Small part, used in two places: it holds the moving end of a gas strut on the doors and on the tailgate.

On a door it sits across the inside of a steel rib 30 mm wide. Measured from the rib's far side, the strut's centreline runs at 49 mm, so that its 18 mm body passes clear of the rib. On the tailgate it lies flat on a steel plate, with the strut running past its end. The strut's eye turns on a shoulder screw: shoulder 8 mm across and 10 long, M6 thread 11 long, head 13 mm. The eye should sit in the middle of the shoulder. The strut pushes with up to 700 N, across the post. We need 48 a year.

The shoulder puts the eye's middle 5 mm beyond the end of the post, so the post is 44 mm long and the strut runs at 49. Its body then clears the rib by 10 mm.

The load hardly matters. 700 N at 19 mm from the rib gives 13 N m, and a 20 mm square bar sees 10 MPa. The section is chosen for other reasons: a flat side to weld against rib or plate, a full seat for the 8 mm shoulder, and 7 mm of steel round the thread.

So it is S355 bar, 20 x 20, sawn to length, with one blind hole in the end. The M6 thread is 14 mm deep for a screw that needs 11, so the shoulder always seats before the thread runs out. The drill goes 3 mm deeper for the tap. Doors and tailgate take the same piece.

The part in CadQuery (millimetres):

```python
"""Short post. z = 0 is the tapped end, where the screw's shoulder seats; on a door, the rib's far side lies at z = -44."""

import cadquery as cq

PITCH = {3: 0.5, 4: 0.7, 5: 0.8, 6: 1, 8: 1.25, 10: 1.5, 12: 1.75, 16: 2, 22: 1.5, 25: 1.5, 30: 1.5, 40: 1.5, 58: 1.5}  # ISO 261 threads
POST = 20
POST_L = (44, 90)


def tap(body, d, depth):
    """Blind threads, drilled three pitches deeper."""
    return (
        body.faces(">Z").workplane(origin=(0, 0, 0)).hole(d - PITCH[d], depth + 3 * PITCH[d])
        .faces(">Z").workplane(origin=(0, 0, 0)).hole(d, depth)
    )


length = POST_L[0]

post = cq.Workplane("XY").rect(POST, POST).extrude(-length)
post = tap(post, 6, 14)

result = post
```
